Inside a robot joint, a crossed roller bearing of 65 mm outside diameter sits in a 75 mm bore and stands 0.15 mm proud of the floor round it; this part holds its outer ring down. A gear housing presses on the part from above with a skirt of 71.4 mm inside and 75 mm outside diameter, while an encoder ring of 51 mm diameter turns in its middle. The encoder's reader, 12 mm wide and 2.5 mm thick, must lie at the same level, reaching from 26 to 36 mm radius. One hundred are needed a year.

The skirt presses outside the bearing, so something flat has to carry its force inward by a few millimetres. A 3 mm ring of 6061 does this. It measures 74.6 mm outside, which drops into the bore, and 57 mm inside, which clears the turning encoder ring by 3 mm all round.

Because the bearing stands 0.15 mm proud, the ring dishes slightly as the housing is screwed down. It keeps pressing on the outer ring, and the floor limits how far it can bend.

A 12.4 mm gap cut through one side takes the reader, which is thinner than the ring and so is not squeezed. The part is then an open ring with no feature in its thickness, and laser cutting makes it complete from sheet.

A gap of 12 mm would be exactly as wide as the reader and leave it no play, while a laser-cut edge can stray by about 0.1 mm, so some rings would not take their reader. The 12.4 mm leave 0.2 mm on each side for the glue that holds the reader, and still 0.1 mm where an edge has strayed inward.

CAD program (CadQuery, mm):

```python
"""Shoulder clamp ring."""

import cadquery as cq

ring = (57, 3, 12)  # clamp ring: bore, thickness, width of the encoder's reader in its gap
cup = 75  # the link's cup: bore
READER_PLAY = 0.2  # on each side of the encoder's reader, for its glue


def make_clamp_ring(ring, cup):
    """Presses the bearing's outer ring; the encoder's reader lies in its gap."""
    inside, thick, reader = ring
    half = reader / 2 + READER_PLAY
    gap = cq.Workplane("XY").box(cup, 2 * half, thick, centered=(False, True, False))
    return (
        cq.Workplane("XY")
        .circle((cup - 0.4) / 2)
        .circle(inside / 2)
        .extrude(thick)
        .cut(gap)
    )


result = make_clamp_ring(ring, cup)
```
